The lid of a chiller's tank is screwed to a welded steel rim, and this part seals the joint between them. 400 a year.

- Lid and rim measure 480 x 384, with corners of radius 8. The tank's mouth inside the rim is 435.4 x 339.4, on the same centre.
- Sixteen M6 screws run 10 inside the outer edge. From one corner, those on the long sides stand at 40, 140, 240, 340 and 440, those on the short sides at 92, 192 and 292.
- The rim is not machined after welding, so its face is slightly uneven.
- Inside are vapour of a fluorinated fluid and nitrogen at up to 6 kPa. This lifts the lid with 0.435 x 0.339 x 6,000 = 885 N, or 55 N per screw.
- Temperature: −15 to 35 °C.
- The lid is opened only for major repairs, so the seal has to last for years under load.

The pressure is low, but the rim is uneven and the screws are up to 100 apart. A soft, fairly thick seal suits that better than a thin hard one. EPDM stays elastic at −15 °C and withstands the fluorinated fluid.

- It is 3 thick. The 2.5 that the model gives for the squeezed rubber is not reached. Solid rubber so wide and thin is stiff, about 25 MPa even at 40 Shore A, and a sixth of its height would take 25 / 6 x 35,800 mm² / 16 = 9.3 kN per screw. A stainless M6 screw gives about 6 kN, at 7 N m. This squeezes the rubber by about 0.3, to 2.7, and fills hollows of up to 0.2. So the rubber must be ordered at 40 Shore A, and deeper hollows in the rim must be dressed out before the lid goes on.
- It is one closed frame. Strips would waste less sheet, but each corner joint could leak.
- The frame is 22.3 wide and covers the whole rim. Inside the screw holes runs an unbroken strip 8.8 wide, so gas does not reach the screws.
- The holes are 7, half a millimetre clear of the M6 screws all round. The rubber can be laid on and shifted a little without being caught by a thread.
- A steel-rule die cuts outline, mouth and all sixteen holes in one stroke. Such a die is cheap enough for 400 a year.

The model, in build123d:

```python
"""Lid gasket, not yet squeezed. The corner from which the screws are counted lies at x = -420, y = -192; z = 0 is the underside."""

from build123d import *

X, Y, Z = Vector(1, 0, 0), Vector(0, 1, 0), Vector(0, 0, 1)
SIDES = (-1, 1)  # left (-y) and right (+y)
CUT, UPRIGHT = Mode.SUBTRACT, (Align.CENTER, Align.CENTER, Align.MIN)
T_FRAME = 2.28
SUB_X = (-400, 40)
SUB_Y = 172
T_SUB = T_FRAME
RIM_W = 20
LID_GASKET = (3, 2.5)
LID_BOLTS = [(x, s * (SUB_Y + RIM_W / 2)) for x in range(-380, 21, 100) for s in SIDES]
LID_BOLTS += [(x, y) for x in (SUB_X[0] - RIM_W / 2, SUB_X[1] + RIM_W / 2) for y in (-100, 0, 100)]


def at(point, way=Z, across=None):
    """A place whose z runs along way and whose x runs along across."""
    way = Vector(way)
    return Plane(Vector(point), across or (Y if abs(way.X) > 0.5 and not way.Y else X if not way.X else Z), way).location


def slab(width, height, zs, centre=(0, 0), corner=0, mode=Mode.ADD):
    """A rectangle about a centre, between two heights."""
    with BuildSketch(Plane.XY.offset(zs[0])) as outline, Locations(centre):
        RectangleRounded(width, height, corner) if corner else Rectangle(width, height)
    extrude(outline.sketch, zs[1] - zs[0], mode=mode)


def rods(d, starts, way, length, mode=Mode.ADD):
    """Cylinders that run from each start along way."""
    with Locations(*(at(start, way) for start in starts)):
        Cylinder(d / 2, length, align=UPRIGHT, mode=mode)


def holes(d, starts, way, depth):
    rods(d, starts, way, depth, CUT)


def pierce(d, places, zs):
    """Holes along z between two heights."""
    holes(d, [(x, y, zs[0]) for x, y in places], Z, zs[1] - zs[0])


SUB_L = SUB_X[1] - SUB_X[0]
SUB_MID = (sum(SUB_X) / 2, 0)


def tank_mouth(thickness, hole):
    slab(SUB_L + 2 * RIM_W, 2 * (SUB_Y + RIM_W), (0, thickness), SUB_MID, 8)
    slab(SUB_L - 2 * T_SUB, 2 * (SUB_Y - T_SUB), (0, thickness), SUB_MID, mode=CUT)
    pierce(hole, LID_BOLTS, (0, thickness))


with BuildPart() as gasket:
    tank_mouth(LID_GASKET[0], 7)

result = gasket.part
```
